This is the pressure vessel of a nitrogen press-tool spring, 8,000 a year, for 46 mm pockets; it may be 112.5 mm high. Heights count from the base. Two M8 screws, 20 mm apart, enter 6 mm; foot clamps need a 4 mm groove from 4 mm up, 40 mm across the root; a flange's 2 mm wire ring sits half deep at 96.5 mm. An M6 side port at 6 mm takes a 12 mm long valve with a 3.94 mm nose, O-ring and 40° cone, its open poppet reaching 4.85 mm past the nose, then a plug with a 9.5 × 3.5 mm head and a 5 × 1 O-ring, which must stay inside the round. A 36.96 mm cartridge, 14 mm long, ends flush with the mouth, held by 2 mm wire on a 37 mm circle 4.5 mm below it. The rod's head, 5 mm thick with a 36.93 mm wear ring, travels 80.5 mm. Gas reaches 480 bar; the cartridge pushes with 28 kN.

Cartridge and wear ring share one 37 mm bore, ground from end to end. With 45.2 mm outside, the wall is 4.1 mm, and 3.1 mm under the flange groove, where 480 bar gives 312 MPa of hoop stress. I turn it from tempered 42CrMo4 bar and blacken it.

Length is 12.5 + 80.5 + 5 + 14 = 112 mm. The 12.5 mm floor holds the port, with 3.5 mm of metal above its thread, and the M8 core holes, which stop 2 mm short of the gas. A 1.6 mm fillet eases the floor's corner.

The lock groove cradles the wire on the mouth side. On the other side a 20° ramp leads the cartridge's O-ring back into the bore. A round-ended notch, 11 mm wide and 4 mm deep, hides the plug's head. Behind it the M6 hole narrows by a 40° cone, the valve's seat, into a 4 mm reamed passage; a 2 mm hole on the axis links this to the chamber.

The part in FreeCAD (millimetres):

```python
"""Body."""

import FreeCAD as App
import Part
from FreeCAD import Vector
from math import cos, hypot, radians, sin, tan

BREAK, LEAD_ANGLE = 0.2, 20  # broken edges; slopes that a seal rides over
HSS_POINT = 118
M6 = 6
M6_PITCH = 1
M6_CORE = 5
M8, M8_PITCH, M8_CORE = 8, 1.25, 6.8
TAP_LEAD = 2  # pitches that a bottoming tap goes past the full thread
BODY_R, BODY_L, BASE_CHAMFER, BLEND = 22.6, 112, 1, 0.4
MOUTH_CHAMFER = 1.5
U_GROOVE_R, U_GROOVE_Z, U_GROOVE_W = 20, 4, 4  # for foot clamps
C_GROOVE_R, C_GROOVE_Z = 1, 96.5  # for the 2 mm wire ring of a mounting flange
RECESS_D, RECESS_DEPTH = 11, 0.25
BOLT_SPAN, BOLT_SINK = 20, 8.4  # two ISO M8 screws hold it to the die
BOLT_THREAD, BOLT_DRILL = 6, 10.5  # depths of full thread and core hole; the screws enter 6 at most
BORE_R, BORE_LEAD = 18.5, 1.5  # ground from end to end, for cartridge and wear ring
FLOOR, FLOOR_FILLET = 12.5, 1.6
WIRE_R = 1
LOCK_DEPTH, LOCK_FLAT = 4.5, 1  # its groove under the mouth
PORT_Z = 6
NOTCH_W, NOTCH_X, NOTCH_EDGE = 11, 18.6, 0.3
POCKET_D, POCKET_DEPTH, POCKET_SINK = 6.8, 1.6, 7.3  # for the plug's O-ring
PORT_THREAD, PORT_DRILL = 10.5, 14  # full thread and core hole
CONE_D = 4.8  # leads the valve's O-ring from the core hole into the passage, and seats the valve
PASSAGE_D = 4  # reamed
FILL_D, FILL_DEPTH = 2, 5.5  # on the axis, from the floor down into the passage
VALVE_R = PASSAGE_D / 2 - 0.03
SHOULDER_Z = 3.4  # where the cone begins that it is screwed down on
SEAT_D = 3.2
SEAT_ANGLE = 60
POPPET_H = 0.8
COLLAR_R = 1.05
WAIST_W = 1
SPRING_L = 4
LEAD = tan(radians(LEAD_ANGLE))
SEAT_SLOPE = tan(radians(SEAT_ANGLE / 2))
BOLT_TAP, PORT_TAP = BOLT_THREAD + TAP_LEAD * M8_PITCH, PORT_THREAD + TAP_LEAD * M6_PITCH
NOSE_DEPTH = PORT_DRILL + (CONE_D / 2 - VALVE_R) / LEAD + SHOULDER_Z
COLLAR_Z = (SEAT_D / 2 - COLLAR_R) / SEAT_SLOPE
POPPET_Z = COLLAR_Z - WAIST_W - POPPET_H
PORT_DEPTH = NOSE_DEPTH - POPPET_Z + SPRING_L


def point(d, angle):
    """Length of a drill's or countersink's point."""
    return d / 2 / tan(radians(angle / 2))


def on_notch_rim(edge):
    x, y, z = edge.discretize(3)[1]
    return hypot(x, y) > BODY_R - 0.01 and x > 0 and hypot(y, max(z - PORT_Z, 0)) < NOTCH_W / 2 + 0.01


def turned(start, *steps):
    """Solid turned about Z: lines to (r, z), arcs to (r, z, centre r, centre z)."""
    edges = []
    a = Vector(start[0], 0, start[1])
    for r, z, *centre in steps:
        b = Vector(r, 0, z)
        if centre:
            c = Vector(centre[0], 0, centre[1])
            middle = c + (a + b - c * 2).normalize() * (a - c).Length
            edges.append(Part.Arc(a, middle, b).toShape())
        else:
            edges.append(Part.makeLine(a, b))
        a = b
    return Part.Face(Part.Wire(edges)).revolve(Vector(0, 0, 0), Vector(0, 0, 1), 360)


lock_r, lock_z = BORE_R + WIRE_R, BODY_L - LOCK_DEPTH
u_top = U_GROOVE_Z + U_GROOVE_W
# Ends of the wire groove's arc, inside its broken edges
c_r = BODY_R - C_GROOVE_R * sin(BREAK / C_GROOVE_R)
c_h = C_GROOVE_R * cos(BREAK / C_GROOVE_R)

body = turned(
    (0, 0),
    (BODY_R - BASE_CHAMFER, 0),
    (BODY_R, BASE_CHAMFER),
    (BODY_R, U_GROOVE_Z - BREAK),
    (BODY_R - BREAK, U_GROOVE_Z),
    (U_GROOVE_R + BLEND, U_GROOVE_Z),
    (U_GROOVE_R, U_GROOVE_Z + BLEND, U_GROOVE_R + BLEND, U_GROOVE_Z + BLEND),
    (U_GROOVE_R, u_top - BLEND),
    (U_GROOVE_R + BLEND, u_top, U_GROOVE_R + BLEND, u_top - BLEND),
    (BODY_R - BREAK, u_top),
    (BODY_R, u_top + BREAK),
    (BODY_R, C_GROOVE_Z - C_GROOVE_R - BREAK),
    (c_r, C_GROOVE_Z - c_h),
    (c_r, C_GROOVE_Z + c_h, BODY_R, C_GROOVE_Z),
    (BODY_R, C_GROOVE_Z + C_GROOVE_R + BREAK),
    (BODY_R, BODY_L - MOUTH_CHAMFER),
    (BODY_R - MOUTH_CHAMFER, BODY_L),
    (0, BODY_L),
    (0, 0),
)

# Chamber, with the lock groove and a ramp that leads the O-ring out of it
ramp_end = lock_z - LOCK_FLAT
trim = WIRE_R * tan(radians(LEAD_ANGLE / 2))  # taken off ramp and flat by the fillet between them
chamber = turned(
    (0, BODY_L),
    (0, FLOOR),
    (BORE_R - FLOOR_FILLET, FLOOR),
    (BORE_R, FLOOR + FLOOR_FILLET, BORE_R - FLOOR_FILLET, FLOOR + FLOOR_FILLET),
    (BORE_R, ramp_end - WIRE_R / LEAD),
    (lock_r - trim * sin(radians(LEAD_ANGLE)), ramp_end - trim * cos(radians(LEAD_ANGLE))),
    (lock_r, ramp_end + trim, lock_r - WIRE_R, ramp_end + trim),
    (lock_r, lock_z),
    (BORE_R, lock_z + WIRE_R, BORE_R, lock_z),
    (BORE_R, BODY_L - BORE_LEAD),
    (BORE_R + BORE_LEAD * LEAD, BODY_L),
    (0, BODY_L),
)
body = body.cut(chamber)

# Base: a shallow relief in the middle and the two fixing holes
recess = Part.makeCone(RECESS_D / 2, RECESS_D / 2 - RECESS_DEPTH, RECESS_DEPTH)
body = body.cut(recess)
bolts = [Vector(0, -BOLT_SPAN / 2, 0), Vector(0, BOLT_SPAN / 2, 0)]
for bolt in bolts:
    body = body.cut(Part.makeCylinder(M8_CORE / 2, BOLT_DRILL, bolt))
    body = body.cut(Part.makeCylinder(M8 / 2, BOLT_TAP, bolt))
    body = body.cut(Part.makeCone(BOLT_SINK / 2, 0, point(BOLT_SINK, 90), bolt))

# Notch for the plug's head, open to the base, and the port in it
left, right = -NOTCH_W / 2, NOTCH_W / 2
notch_arc = Part.Arc(
    Vector(NOTCH_X, right, PORT_Z),
    Vector(NOTCH_X, 0, PORT_Z + NOTCH_W / 2),
    Vector(NOTCH_X, left, PORT_Z),
)
notch_sides = Part.makePolygon([
    Vector(NOTCH_X, left, PORT_Z),
    Vector(NOTCH_X, left, -PORT_Z),
    Vector(NOTCH_X, right, -PORT_Z),
    Vector(NOTCH_X, right, PORT_Z),
])
notch = Part.Face(Part.Wire([notch_arc.toShape()] + notch_sides.Edges)).extrude(Vector(BODY_R, 0, 0))
body = body.cut(notch)
body = body.makeChamfer(NOTCH_EDGE, [e for e in body.Edges if on_notch_rim(e)])
base_edges = [
    e
    for e in body.Edges
    if isinstance(e.Curve, Part.Circle)
    and e.Curve.Radius > U_GROOVE_R
    and e.Curve.Center.z < BASE_CHAMFER + 0.01
]
body = body.makeFillet(BLEND, base_edges)

port = Vector(NOTCH_X, 0, PORT_Z)
drill_end = Vector(NOTCH_X - PORT_DRILL, 0, PORT_Z)
inward = Vector(-1, 0, 0)
for tool in (
    Part.makeCylinder(POCKET_D / 2, POCKET_DEPTH, port, inward),
    Part.makeCone(POCKET_SINK / 2, 0, point(POCKET_SINK, 60), port, inward),
    Part.makeCylinder(M6 / 2, PORT_TAP, port, inward),
    Part.makeCylinder(M6_CORE / 2, PORT_DRILL, port, inward),
    Part.makeCone(M6_CORE / 2, 0, point(M6_CORE, HSS_POINT), drill_end, inward),
    Part.makeCylinder(PASSAGE_D / 2, PORT_DEPTH - PORT_DRILL, drill_end, inward),
    Part.makeCone(CONE_D / 2, 0, point(CONE_D, 2 * LEAD_ANGLE), drill_end, inward),
    Part.makeCylinder(FILL_D / 2, FILL_DEPTH, Vector(0, 0, FLOOR), Vector(0, 0, -1)),
):
    body = body.cut(tool)

result = body
Part.show(result)
```
